- Job: join a BT30 tool holder to the spindle gripper that pulls it into its taper. Datum: the holder's end face.
- Gripper side: top at +23 mm; 45° pulling face with its outer edge at +18; knob 11 mm, neck 7 mm from +9 upwards. The holder may arrive 1 mm off centre.
- Holder side: 12.5 H8 counterbore, at least 5 mm deep, possibly sharp-edged; M12 x 1.75 right-hand thread, full from -8 mm, hole free to -22. End face 17.6 mm across; stay within it.
- Loads: 5 kN pull, repeated a million times; 12.5 kN without yielding; a push on the top at release.
- Tightened with a 13 mm spanner to 20 N·m.
- Turns at 20,000 rpm in oil mist. No passage may run through it.
- 10,000 a year.

The 7 mm neck governs: 12,500 N / 38.5 mm² = 325 MPa, under repeated pulls and finger wear. That calls for a hard skin on a tough core, so the stud is solid 20MnCr5, case-hardened and ground. Neck and thread relief lie between larger diameters, so it is turned from bar.

R2 and R2.7 blends ease the pull into knob and flange. A 30° cone gives 1.6 mm of lead-in a side.

The 16.5 mm flange sets the height, and a 12.49 mm pilot centres the stud. An R0.75 groove in their corner keeps a sharp counterbore edge 0.09 mm clear, so the flange can seat. Two opposite flats, 12.85 mm apart, stop 1.2 mm above the seat; cut through, they would break its ring.

The 9.5 mm relief gives the threading tool over two pitches of run-out. Blind centre holes at both ends carry the stud for grinding.

The model, in build123d:

```python
"""Pull stud."""

from math import radians, tan
from build123d import *

KNOB_D, TOP_Z, TOP_R = 11, 23, 0.4
LEAD_L, LEAD_ANGLE = 2.8, 30
PULL_Z, PULL_ANGLE = 18, 45
NECK_D, BLEND_R = 7, 2
ROOT_D, ROOT_Z, ROOT_R = 7.3, 8, 2.7
FLANGE_D, FLANGE_H, FLANGE_CHAMFER = 16.5, 4.5, 0.4
SPANNER, SPANNER_PLAY = 13, 0.15
LEDGE_H, LEDGE_R, FLAT_CHAMFER = 1.2, 0.5, 0.3
COUNTERBORE_D, PILOT_PLAY, PILOT_L = 12.5, 0.01, 4
CORNER_R, EDGE_BREAK = 0.5, 0.2  # corners under flange and pilot
UNDERCUT_D, SEAT_RECESS, UNDERCUT_ANGLE = 11.2, 0.1, 75
UNDERCUT_R = 0.75  # of the smallest round tool that reaches so far into the seat
THREAD_D = 12
THREAD_L = 12
SHANK_L, TIP_D = 20, 9.4
RELIEF_D, RELIEF_R, RAMP_ANGLE = 9.5, 1, 30
CENTRE_MOUTH, CENTRE_ANGLE = 2.65, 30
CENTRE_D, CENTRE_DEPTH, POINT_ANGLE = 1.25, 3, 59  # blind end


def cone_length(large, small, angle):
    return (large - small) / 2 / tan(radians(angle))


FLATS = SPANNER - SPANNER_PLAY
PILOT_D = COUNTERBORE_D - PILOT_PLAY
TOP_D = KNOB_D - 2 * LEAD_L * tan(radians(LEAD_ANGLE))
NECK_Z = PULL_Z - cone_length(KNOB_D, NECK_D, PULL_ANGLE)
THREAD_Z = THREAD_L - SHANK_L
RELIEF_Z = THREAD_Z + cone_length(THREAD_D, RELIEF_D, RAMP_ANGLE)
UNDERCUT_Z = SEAT_RECESS - UNDERCUT_R
THREAD_END = [
    (TIP_D, -SHANK_L, 0),
    (THREAD_D, -SHANK_L + cone_length(THREAD_D, TIP_D, 45), 0),
    (THREAD_D, THREAD_Z, 0),
    (RELIEF_D, RELIEF_Z, RELIEF_R),
    (RELIEF_D, -PILOT_L, CORNER_R),
]
PILOT = [
    (PILOT_D - 2 * EDGE_BREAK, -PILOT_L, 0),
    (PILOT_D, -PILOT_L + EDGE_BREAK, 0),
    (PILOT_D, 0, 0),
]
FLANGE = [
    (FLANGE_D - 2 * EDGE_BREAK, 0, 0),
    (FLANGE_D, EDGE_BREAK, 0),
    (FLANGE_D, FLANGE_H - FLANGE_CHAMFER, 0),
    (FLANGE_D - 2 * FLANGE_CHAMFER, FLANGE_H, 0),
    (ROOT_D, FLANGE_H, ROOT_R),
]
KNOB = [
    (ROOT_D, ROOT_Z, 0),
    (NECK_D, ROOT_Z + cone_length(ROOT_D, NECK_D, 45), 0),
    (NECK_D, NECK_Z, BLEND_R),
    (KNOB_D, PULL_Z, 0),
    (KNOB_D, TOP_Z - LEAD_L, 0),
    (TOP_D, TOP_Z, TOP_R),
]

outline = [(0, -SHANK_L, 0), *THREAD_END, *PILOT, *FLANGE, *KNOB, (0, TOP_Z, 0)]
with BuildPart() as stud:
    # Turned body
    with BuildSketch(Plane.XZ) as section:
        Polygon(*[(d / 2, z) for d, z, _ in outline], align=None)
        for d, z, radius in outline:
            if radius:
                fillet(section.vertices().sort_by_distance((d / 2, z))[0], radius)
    revolve(axis=Axis.Z)

    # Grinding undercut: a round groove that slants into the corner of pilot and seat
    with BuildSketch(Plane.XZ):
        root = Vector(UNDERCUT_D / 2 + UNDERCUT_R, UNDERCUT_Z)
        outward = Vector(0, -UNDERCUT_R).rotate(Axis.Z, UNDERCUT_ANGLE)
        SlotCenterPoint(root + outward, root, 2 * UNDERCUT_R)
    revolve(axis=Axis.Z, mode=Mode.SUBTRACT)

    # Centre holes for grinding, in the knob and in the tip
    with BuildSketch(Plane.XZ):
        for end, inward in ((TOP_Z, -1), (-SHANK_L, 1)):
            centre = [
                (0, 0),
                (CENTRE_MOUTH, 0),
                (CENTRE_D, cone_length(CENTRE_MOUTH, CENTRE_D, CENTRE_ANGLE)),
                (CENTRE_D, CENTRE_DEPTH - cone_length(CENTRE_D, 0, POINT_ANGLE)),
                (0, CENTRE_DEPTH),
            ]
            Polygon(*[(d / 2, end + inward * depth) for d, depth in centre], align=None)
    revolve(axis=Axis.Z, mode=Mode.SUBTRACT)

    # Two wrench flats, which stop at a ledge above the seat and are chamfered along the top
    with BuildSketch(Plane.YZ):
        with Locations((FLATS / 2, LEDGE_H)):
            RectangleRounded(FLANGE_H, FLANGE_H, LEDGE_R, align=Align.MIN)
        with Locations((FLATS / 2, FLANGE_H - FLAT_CHAMFER)):
            Polygon((0, 0), (0, 2 * FLAT_CHAMFER), (-2 * FLAT_CHAMFER, 2 * FLAT_CHAMFER), align=None)
        mirror(about=Plane.YZ)
    extrude(amount=FLANGE_D / 2, both=True, mode=Mode.SUBTRACT)

result = stud.part
```
